This block houses a small oil pump that works against the deep sea. Datum: its mounting face is x 0; y and z start at the hull's axis.

- Bulkhead: M5 threads at y ±15, z −12 and 34; oil port at (0, 14); sea-pressure port at (12, 5). A hull ring of radius 82 surrounds it, with a 5 mm fillet at the face.
- Crank along z −56: a 16 mm bearing at x 14 to 19 and a 37 mm one at 45 to 52. Its throw needs 35 mm between them. The motor flange sits at x 64, on M4 screws 34 apart.
- Vertical 6 mm plunger at x 32, 6 mm stroke. Its M18 × 1 gland starts at z −19; its 12 mm seal starts at −5.
- Two 8 × 12 mm check valves in line at z 14, either side of the plunger.
- M10 × 1 solenoid valves from +y at x 11 and 32, z 5; 7 mm noses.
- Reservoir neck M30 × 1.5 at (64, 0, 14).
- 15.1 MPa, pulsing; 12 a year.

Pipes and fittings would be the likeliest leaks, so one block holds every passage. I mill it from 7075-T6, because the pressure pulses with each stroke, and drill it from four sides. It is 64 × 44 × 119 mm.

The check valves lie in one straight bore with the plunger's chamber between them. The thinnest wall between pressure and return oil is 2.0 mm: the 7 mm land of the solenoid valve at x 32 lies that close above the plunger seal's bore, which holds return oil on each intake stroke. The wall is thick for its bore, so I use Lamé's formula: about 15.1 × (5.5² + 3.5²) / (5.5² − 3.5²) = 36 MPa. Even three times that, where bores cross, stays under the 160 MPa or so that 7075-T6 bears in fatigue. The gland's thread holds the seal against 15.1 × 84.8 = 1.28 kN.

Each solenoid valve's bore narrows from thread to a 7 mm land behind a tapered lead-in, so the nose's O-ring passes the thread untouched. The plunger's seal has a lead-in too.

The crankcase opens toward the motor, and its bores step down from that side, so one set-up aligns both bearings. A 3 mm side hole takes a pin that holds the plunger up while the crank goes in. The lower rear is cut back 9 mm to clear the hull's fillet.

The model, in build123d:

```python
"""Pump body."""

import math
from build123d import *

FORE = (1, 0, 0)
AFT = (-1, 0, 0)
PORT = (0, 1, 0)
DOWN = (0, 0, -1)
SIDES = (1, -1)
LEAD_IN = 0.5
COARSE = {3: 0.5, 4: 0.7, 5: 0.8, 6: 1}  # ISO 261 pitches
CLEAR = {3: 3.4, 4: 4.5, 5: 5.5}  # ISO 273 medium holes
OIL_Z, OIL_D, OIL_SEAL, OIL_SEAL_DEEP = 14, 4, (12, 2), 1.5
GALLERY, GALLERY_D, GALLERY_SEAL = (12, 5), 3, (6, 2)  # it brings the sea's pressure to the side of both valves
OIL_THREAD = (10, 1)  # M10 x 1 oil ports
PUMP_L, PUMP_W, PUMP_TOP, PUMP_STEP, CRANK_Z, THROW = 64, 44, 41, (9, -19), -56, 3
PUMP_BOLTS, PUMP_BOLT_SINK = [(s * 15, z) for s in SIDES for z in (-12, 34)], 5.5
PLUNGER_AT = 32
TAIL_BEARING, CAM_BEARING, MAIN_BEARING = (8, 16, 5, 10.6), (15, 28, 7, 19.2), (25, 37, 7, 28.8)  # 688, 6902, 6805: bore, outside, width, inner ring
TAIL_BEARING_AT, MAIN_BEARING_AT, CRANKCASE_END, CRANKCASE_D = 14, 45, 21, 35
PLUNGER_Z = CRANK_Z - THROW + CAM_BEARING[1] / 2
POCKET_D = 22
GLAND_Z = -19
GLAND_THREAD = (18, 1)
GLAND_TAP = 10
ROD_SEAL = (6, 12, 4)
SEAL_TOP = -0.5
CHAMBER_D = 7
SEAL_MOUTH_Z, SEAL_MOUTH_D, SEAL_ANGLE = GLAND_Z + GLAND_TAP + 1.6 * GLAND_THREAD[1], 14, 30  # lead-in for the seal's lips
HOLD_PIN, HOLD_PIN_D = (PLUNGER_AT + 4.5, PLUNGER_Z + 2.5), 3  # a pin through this hole holds the plunger up while the crank goes in
CHECK_D = 8
CHECK_GAP = 5
HOUSING_PLAY = 0.01
VALVE_AT = 11
VALVE_FLOOR = 4.5
VALVE_TAP = 9
RETURN_Y = -8
VALVE_LAND_D, VALVE_STEP_Y, VALVE_LEAD_D = 7, 10, 8  # the nose's ring passes thread and gallery untouched, and seals in a reamed land behind a lead-in
SUMP_THREAD, SUMP_TAP = (30, 1.5), 10.5
MOTOR_FLANGE_HOLES = 34


def spot(point, way, across=None):
    """A place whose z axis points along the way."""
    return Plane(origin=point, z_dir=way, x_dir=across or (PORT if abs(way[0]) > 0.9 else None)).location


def on_face(x, points, way=FORE):
    return [spot((x, y, z), way) for y, z in points]


def lower(places, depth):
    return [place * Pos(0, 0, -depth) for place in places]


MOTOR_FLANGE_SCREWS = [(a * MOTOR_FLANGE_HOLES / 2, b * MOTOR_FLANGE_HOLES / 2) for a in SIDES for b in SIDES]
RETURN_VALVE, PRIMING_VALVE = (spot((x, VALVE_FLOOR, GALLERY[1]), PORT, FORE) for x in (VALVE_AT, PLUNGER_AT))


def drill(places, d, depth, start=0):
    with Locations(*lower(places, start)):
        Cylinder(d / 2, depth - start, align=(Align.CENTER, Align.CENTER, Align.MAX), mode=Mode.SUBTRACT)


def tap(places, d, depth, pitch=None):
    """A thread at its major diameter, and the run-on of its tap drill."""
    pitch = pitch or COARSE[d]
    drill(places, d, depth, -LEAD_IN)
    drill(places, round(d - pitch, 1), depth + 1.6 * pitch)


def sink(places, d):
    """A 90 degree countersink of that diameter at the places."""
    with Locations(*lower(places, -1)):
        Cone(0, d / 2 + 1, d / 2 + 1, align=(Align.CENTER, Align.CENTER, Align.MAX), mode=Mode.SUBTRACT)


def lead_in(places, d, bore):
    """A 60 degree cone from that diameter down to the bore."""
    with Locations(*places):
        Cone(bore / 2, d / 2, (d - bore) / 2 / math.tan(math.radians(SEAL_ANGLE)), align=(Align.CENTER, Align.CENTER, Align.MAX), mode=Mode.SUBTRACT)


bottom = CRANK_Z - PUMP_W / 2
port, sump, crank = on_face(0, [(0, OIL_Z)], AFT), on_face(PUMP_L, [(0, OIL_Z)]), on_face(PUMP_L, [(0, CRANK_Z)])
barrel = [spot((PLUNGER_AT, 0, GLAND_Z), DOWN)]
valves = lower([RETURN_VALVE, PRIMING_VALVE], VALVE_FLOOR - PUMP_W / 2)
with BuildPart() as body:
    with BuildSketch(Plane.YZ):
        with Locations((0, (PUMP_TOP + bottom) / 2)):
            RectangleRounded(PUMP_W, PUMP_TOP - bottom, 3)
    extrude(amount=PUMP_L)
    with Locations((PUMP_STEP[0], 0, PUMP_STEP[1])):
        Box(PUMP_L, 2 * PUMP_W, 2 * PUMP_L, align=(Align.MAX, Align.CENTER, Align.MAX), mode=Mode.SUBTRACT)
    drill(on_face(PUMP_L, PUMP_BOLTS), CLEAR[5], PUMP_L)
    drill(on_face(PUMP_L, PUMP_BOLTS), 10, PUMP_BOLT_SINK)
    drill(crank, MAIN_BEARING[1] + HOUSING_PLAY, PUMP_L - MAIN_BEARING_AT)
    drill(crank, CRANKCASE_D, PUMP_L - CRANKCASE_END)
    drill(crank, TAIL_BEARING[1] + HOUSING_PLAY, PUMP_L - TAIL_BEARING_AT)
    sink(lower(crank, PUMP_L - CRANKCASE_END), TAIL_BEARING[1] + 2 * LEAD_IN)
    drill(crank, TAIL_BEARING[1] - 2, PUMP_L - TAIL_BEARING_AT + 1)  # clear of the inner ring
    chamfer(body.faces().sort_by(Axis.X)[-1].edges().sort_by(SortBy.LENGTH).filter_by(GeomType.CIRCLE)[-1], LEAD_IN)
    tap(on_face(PUMP_L, [(y, CRANK_Z + z) for y, z in MOTOR_FLANGE_SCREWS]), 4, 9.5)
    drill(barrel, POCKET_D, 0, bottom - GLAND_Z)
    tap(barrel, GLAND_THREAD[0], GLAND_TAP, GLAND_THREAD[1])
    with Locations((PLUNGER_AT, 0, SEAL_MOUTH_Z)):
        Cone(SEAL_MOUTH_D / 2, ROD_SEAL[1] / 2, (SEAL_MOUTH_D - ROD_SEAL[1]) / 2 / math.tan(math.radians(SEAL_ANGLE)), align=(Align.CENTER, Align.CENTER, Align.MIN), mode=Mode.SUBTRACT)
    drill(barrel, ROD_SEAL[1], SEAL_TOP - GLAND_Z)
    drill(barrel, CHAMBER_D, OIL_Z - GLAND_Z)
    drill([spot((HOLD_PIN[0], PUMP_W / 2, HOLD_PIN[1]), PORT)], HOLD_PIN_D, PUMP_W / 2)
    drill(port, OIL_SEAL[0] + 2 * OIL_SEAL[1], OIL_SEAL_DEEP)
    drill(port, CHECK_D, PLUNGER_AT - CHECK_GAP)
    drill(port, GALLERY_D, PUMP_L)
    tap(sump, SUMP_THREAD[0], SUMP_TAP, SUMP_THREAD[1])
    drill(sump, CHECK_D, PUMP_L - PLUNGER_AT - CHECK_GAP)
    drill(on_face(0, [GALLERY], AFT), GALLERY_SEAL[0] + 2 * GALLERY_SEAL[1], OIL_SEAL_DEEP)
    drill(on_face(0, [GALLERY], AFT), GALLERY_D, PLUNGER_AT)
    tap(valves, OIL_THREAD[0], VALVE_TAP, OIL_THREAD[1])
    drill(valves, OIL_THREAD[0] - OIL_THREAD[1], PUMP_W / 2 - VALVE_STEP_Y)
    lead_in(lower(valves, PUMP_W / 2 - VALVE_STEP_Y), VALVE_LEAD_D, VALVE_LAND_D)
    drill(valves, VALVE_LAND_D, PUMP_W / 2 - VALVE_FLOOR)
    drill(valves[:1], GALLERY_D, PUMP_W / 2 - RETURN_Y)  # the return valve's nose drains to the sump
    drill(on_face(PUMP_L, [(RETURN_Y, GALLERY[1])]), OIL_D, PUMP_L - VALVE_AT)
    drill(valves[1:], GALLERY_D, PUMP_W / 2)  # the priming valve floods the chamber at the sea's pressure, which crushes an air lock

result = body.part
```
